- Takes out a small motor's end play by pressing on the end of its shaft.
- Datum: the can's flat rear face, 5.0 mm across, with a 4.2 mm opening filled by a plastic bearing. The part is welded to the steel rim.
- Shaft end: crowned to 0.6 mm radius, on the axis, 0.045 mm inside the face, turning at 3,000 rpm.
- Push wanted: about 0.8 N. A knock drives the shaft back another 0.1 mm, and the push must be the same afterwards.
- Two locating pegs on the bearing, 0.4 and 0.55 mm across and 0.15 high, 1.75 mm from the axis and 72° apart.
- The bearing is dished 0.15 mm deep round the shaft, 2.1 mm wide at the face.
- Room behind the face: 0.3 mm. Temperature up to 135 °C.
- 2,000,000 a year.

With 0.3 mm behind the face a coil spring is out, so this is a flat plate of hard 301 stainless strip, 0.1 mm thick, stamped in a progressive die.

A tongue alone would be short and stiff. Here it hangs from the far side of a ring, 5.0 mm outside and 3.9 inside, so that ring and tongue bend together. The tongue is 0.8 mm wide, with 0.75 mm radii at its root to spread the stress.

At work the tongue leans 3° toward the shaft. It is bent further when made, so that the shaft presses tongue and ring back by 0.17 mm in all. At an estimated 4.9 N/mm that is 0.82 N, and 1.3 N after a further 0.1 mm. Rate and set are to be tested on samples.

The solid heel opposite the root carries the weld spots and two unlike holes, 0.44 and 0.59 mm, for the pegs. The root stays free to lift.

The part in CadQuery (millimetres):

```python
"""Spring plate. The tongue is drawn as it sits, bent up toward the shaft; the heel lies on the rear bearing's pegs.
The can's rear face lies at z = 0.1; z = 0 is the plate's outer side."""

from math import cos, radians, sin, tan
import cadquery as cq

CLAWS = 5
STEP = 360 / (4 * CLAWS)
BRACKET_T = 0.6
PEG_D, PEG_PLAY, PEG_AT = (0.4, 0.55), 0.04, 1.75  # unlike, so that the spring plate goes on one way only
SPRING_T, SPRING_D, SPRING_WINDOW_D, SPRING_HEEL_X = 0.1, 5.0, 3.9, 1.0
TONGUE_W, TONGUE_ROOT_R, HEEL_R = 0.8, 0.75, 0.4
TONGUE_BEND_AT, TONGUE_BEND_R = 0.85, 0.4
TONGUE_ANGLE = 3


def outline(corners):
    """A face through corners, rounded where a radius is given."""
    points = [corner[:2] for corner in corners]
    face = cq.Sketch().polygon(points + points[:1])
    for x, y, *radius in corners:
        if radius:
            face = face.vertices(cq.selectors.NearestToPointSelector((x, y, 0))).fillet(radius[0]).reset()
    return face


def turned(x, y, angle):
    """The point (x, y) turned about the origin."""
    return x * cos(radians(angle)) - y * sin(radians(angle)), x * sin(radians(angle)) + y * cos(radians(angle))


PEGS_AT = [turned(PEG_AT, 0, side * 2 * STEP) for side in (1, -1)]


def spring_window():
    """The opening between the ring, its heel and the tongue."""
    base = cq.Workplane("XY", origin=(0, 0, -BRACKET_T))
    heel = base.pushPoints([(SPRING_HEEL_X + SPRING_D / 2, 0)]).rect(SPRING_D, SPRING_D).extrude(2 * BRACKET_T)
    strip = base.pushPoints([((TONGUE_W - SPRING_D) / 2, 0)]).slot2D(SPRING_D, TONGUE_W).extrude(2 * BRACKET_T)
    return (
        base.circle(SPRING_WINDOW_D / 2).extrude(2 * BRACKET_T)
        .cut(heel)
        .edges("|Z").edges(">X").fillet(HEEL_R)
        .cut(strip)
        .edges("|Z").edges("<X").fillet(TONGUE_ROOT_R)
    )


window = spring_window()
rise, reach = (TONGUE_BEND_AT + TONGUE_W) * tan(radians(TONGUE_ANGLE)), SPRING_WINDOW_D / 2 - TONGUE_ROOT_R
width = TONGUE_W + 2 * TONGUE_ROOT_R
tongue = outline([(-reach, 0), (-TONGUE_BEND_AT, 0, TONGUE_BEND_R + SPRING_T), (TONGUE_W, rise),
                  (TONGUE_W, rise + SPRING_T), (-TONGUE_BEND_AT, SPRING_T, TONGUE_BEND_R), (-reach, SPRING_T)])
plate = (
    cq.Workplane("XY")
    .circle(SPRING_D / 2).extrude(SPRING_T)  # the ring's slight bow under load is left out
    .cut(cq.Workplane("XY", origin=(-reach, 0, 0))
         .box(reach + TONGUE_W, width, SPRING_T, centered=(False, True, False)))
    .union(cq.Workplane("XZ", origin=(0, width / 2, 0)).placeSketch(tongue).extrude(width))
    .cut(window)
)
for at, d in zip(PEGS_AT, PEG_D):
    plate = plate.cut(cq.Workplane("XY").pushPoints([at]).circle((d + PEG_PLAY) / 2).extrude(SPRING_T))

result = plate
```
